A robot's head turns on one servo and nods on a second one above it. This part stands on the lower servo's horn and carries the upper servo. The horn is 20.5 mm across, with four M2 threads on a 16 mm circle, at 45° to the fore-and-aft line. The nod axis runs crosswise, 75 mm above the horn's face, and crosses the pan axis. The upper servo's case hangs from 11 mm above that axis to 35 mm below it; its flat rear face is 14.25 mm behind the pan axis, with four M2.5 threads 4 and 28 mm below the nod axis and 6 mm to either side. A stirrup for the head swings past with its inner faces 19 mm off the middle. The servo's peak torque is 3.3 N m. Twelve are made a year.

One flat face below and one behind, at right angles: an L does the job and leaves the servo's shaft ends free for the head's stirrup. It is 24 mm wide, so 7 mm remains to the stirrup on each side.

The upright is 4.8 mm thick. The nod servo's 3.3 N m bends it with 3,300 / (24 × 4.8² / 6) = 36 MPa, which 6061-T6 carries easily. It ends 2 mm above the nod axis, just over the upper pair of screws.

For twelve a year it is milled from a block lying on its side, so one outline cut makes both legs and the bend. The inside corner has a 5 mm radius and the outside 9.8, which keeps the thickness constant round the corner. The M2 screws in the foot are countersunk 0.7 mm below the surface, so a 6 mm screw reaches 1.9 mm into the horn.

CAD program (build123d, mm):

```python
"""Neck bracket. Stands on the pan servo's horn and holds the nod servo."""

import math
from collections import namedtuple
from build123d import *

NOD_Z = 1125
YOKE_TOP = 1014
NECK_SERVO = (46.5, 28.5, 34)
HORN_T = 2
HORN_PCD = 16
NECK_WALL = 4.8


def polar(radius, angle, z=0):
    return Vector(radius * math.cos(math.radians(angle)), radius * math.sin(math.radians(angle)), z)


def turned(*corners):
    """A ring about z from the corners (r, z[, chamfer]) of its section."""
    points = []
    for k, (r, z, *edge) in enumerate(corners):
        for other in (corners[k - 1], corners[(k + 1) % len(corners)]) if edge else [None]:
            points.append(Vector(r, 0, z) + ((Vector(other[0] - r, 0, other[1] - z).normalized() * edge[0]) if other else Vector()))
    return Solid.revolve(Face(Wire.make_polygon(points)), 360, Axis.Z)


def outline(*corners):
    """A flat face from its corners (x, y[, radius])."""
    face = Face(Wire.make_polygon([c[:2] for c in corners]))
    for x, y, *radius in corners:
        if radius:
            face = face.fillet_2d(radius[0], [face.vertices().sort_by_distance((x, y, 0))[0]])
    return face


def prism(face, plane, start, end):
    """The face, laid on the plane and drawn along its normal."""
    return Solid.extrude(plane.offset(start) * face, plane.z_dir * (end - start))


X, Y, Z = Vector(1, 0, 0), Vector(0, 1, 0), Vector(0, 0, 1)
SIDE = Plane((0, 0, 0), x_dir=X, z_dir=-Y)  # sketches in (x, z), drawn along -y
CLEAR = {1.6: 1.8, 2: 2.4, 2.5: 2.9, 3: 3.4, 4: 4.5, 5: 5.5, 6: 6.6, 8: 9}
HEADS = {1.6: (3, 1.5), 2: (3.8, 1.5), 2.5: (4.5, 2), 3: (5.5, 2.5), 4: (7, 3), 5: (8.5, 4), 6: (10, 5), 8: (13, 6)}  # ISO 4762: head, key
Hole = namedtuple("Hole", "at along d depth through tap thread sink bore ream", defaults=(True, 0, 0, 0, None, False))


def clear(at, along, m, depth, sink=False, bore=0):
    """A clearance hole, countersunk or with a counterbore of that depth."""
    return Hole(Vector(at), Vector(along), CLEAR[m], depth, sink=2.24 * m + 0.1 if sink else 0, bore=(HEADS[m][0] + 0.5, bore) if bore else None)


def drill(holes, sculpted=False):
    """Cuts the holes from the part being built. A blind one ends in the drill's point. sculpted: through a lofted skin, as splines."""
    for h in holes:
        r = (h.tap or h.d) / 2
        steps = [(h.sink / 2 + 1.5, -1.5), (r, h.sink / 2 - r)] if h.sink else [(h.bore[0] / 2, 0), (h.bore[0] / 2, h.bore[1]), (r, h.bore[1])] if h.bore else [(r, 0)]
        if h.through:
            steps += [(r, h.depth), (0, h.depth)]
        else:
            steps += [(r, h.thread), (h.d / 2, h.thread)] * bool(h.tap) + [(h.d / 2, h.depth), (0, h.depth + 0.3 * h.d)]
        cutter = turned((0, steps[0][1]), *steps)
        add(Plane(h.at, z_dir=h.along) * (cutter.transform_geometry(Matrix()) if sculpted else cutter), mode=Mode.SUBTRACT)


def circle_of(pcd, z=0, angles=range(0, 360, 60)):
    return [polar(pcd / 2, a, z) for a in angles]


PAN_Z = YOKE_TOP + NECK_SERVO[2] + HORN_T  # face of the pan servo's horn
NOD_SCREWS = [(x, z) for x in (4, 28) for z in (-6, 6)]  # on the servo's flank
NECK_CORNER = 5


def neck_bracket_holes():
    x = NECK_SERVO[1] / 2
    return [*(clear(p, -Z, 2, NECK_WALL)._replace(sink=5.8) for p in circle_of(HORN_PCD, NECK_WALL, range(45, 360, 90))), *(clear((x + NECK_WALL, y, NOD_Z - PAN_Z - down), -X, 2.5, NECK_WALL) for down, y in NOD_SCREWS)]


x, t, top = NECK_SERVO[1] / 2, NECK_WALL, NOD_Z - PAN_Z + 2
with BuildPart() as bracket:
    add(prism(outline((-11, 0), (x + t, 0, NECK_CORNER + t), (x + t, top), (x, top), (x, t, NECK_CORNER), (-11, t)), SIDE, -12, 12))
    drill(neck_bracket_holes())

result = bracket.part
```
